- Backs the hinge edge of a small glazed door, so that two hinges can be screwed on firmly through sheet and pane.
- Datums: the hinge pin's line, and the top of the beam under the door.
- The door is 563 mm wide and weighs about 2 kg. From outside in, it has 5 mm hinge leaves, a 3 mm aluminium sheet and a 3 mm polycarbonate pane.
- The leaves take M5 countersunk screws 12.5 mm from the pin, at heights of 89, 109, 498 and 518 mm.
- Room behind the pane: 11 mm deep, as a motor stands behind it; up to 22 mm from the pin, where the window starts, and 584 mm high between beam and roof rail.
- The door's weight puts 2 x 9.81 x 280 / 409 = 13 N on each hinge, sideways, and 10 N down.
- Needed: 160 a year, four to a machine.

The hinge screws need a thread behind the pane. The door's own sheet would give M5 fewer than four turns, and the pane is plastic. A bar 9.53 mm thick gives nearly twelve.

It is 12.7 mm wide and centred on the screws, so it reaches from 6.2 to 18.9 mm from the pin and stays hidden behind the sheet's edge beside the window. One bar of 570 mm takes all four screws. It spreads their clamping over the pane and stiffens the narrow strip of sheet between the hinges, which two short blocks wouldn't do. It ends 8 mm above the beam and 6 mm below the roof rail.

The hinges load it with less than 20 N each, so 6063 flat bar is ample. It is sawn to length, drilled and tapped through in a jig, and anodised black.

CAD program (build123d, mm):

```python
"""Hood stile: x runs from the hinge pin, y up from the floor; the top of the beam under the door is at y = 1744."""

import math
from collections import namedtuple
from build123d import *

THICK = 9.53
Series = namedtuple("Series", "grid slot mouth lip wide knee floor core tap web nut")
B6 = Series(20, 6, 6.2, 1.5, 11, 3.2, 5.5, 4.2, 5, 1.7, (10, 3.1, 1, 1.3))
LOW = (Align.CENTER, Align.CENTER, Align.MIN)
CUT = Mode.SUBTRACT


def span(size, middle=0):
    return middle - size / 2, middle + size / 2


def cells(count, series):
    return [(k - (count - 1) / 2) * series.grid for k in range(count)]


STILE_BAR = 12.7
HOOD_STILE_Z = (1752, 2322)
HOOD_HINGE_HOLE = 12.5
HOOD_HINGE_LEVELS = (1843, 2252)


def rounds(d, z0, z1, points=((0, 0),), plane=Plane.XY, mode=Mode.ADD):
    """Cylinders from z0 to z1 over a plane."""
    with Locations(*[Location(plane) * Pos(u, v, min(z0, z1)) for u, v in points]):
        Cylinder(d / 2, abs(z1 - z0), align=LOW, mode=mode)


def bores(d, z0, z1, points=((0, 0),), plane=Plane.XY):
    rounds(d, z0, z1, points, plane, CUT)


def outline(points, plane=Plane.XY):
    """A sketch through corners (u, v) or (u, v, radius)."""
    corners = [tuple(p[:2]) for p in points]
    turning = sum(a[0] * b[1] - a[1] * b[0] for a, b in zip(corners, corners[1:] + corners[:1]))
    with BuildSketch(plane) as sketch:
        Polygon(*(corners if turning > 0 else corners[::-1]), align=None)
        for radius in sorted({p[2] for p in points if len(p) > 2}):
            round_ones = [p[:2] for p in points if len(p) > 2 and p[2] == radius]
            fillet([v for v in sketch.vertices() if any(math.dist((v.X, v.Y), p) < 1e-5 for p in round_ones)], radius)
    return sketch.sketch


def oblong(us, vs, *radius):
    return [(us[0], vs[0], *radius), (us[1], vs[0], *radius), (us[1], vs[1], *radius), (us[0], vs[1], *radius)]


def flat(corners, t, *holes, windows=()):
    """A flat piece: its outline, holes as (diameter, points), and windows."""
    with BuildPart() as sheet:
        extrude(outline(corners), t)
        for window in windows:
            extrude(outline(window), t, mode=CUT)
        for d, points in holes:
            bores(d, 0, t, points)
    return sheet.part


def hinge_holes(u, levels, series):
    return [(u, level + v) for level in levels for v in cells(2, series)]


result = flat(oblong(span(STILE_BAR, HOOD_HINGE_HOLE), HOOD_STILE_Z), THICK, (5, hinge_holes(HOOD_HINGE_HOLE, HOOD_HINGE_LEVELS, B6)))
```
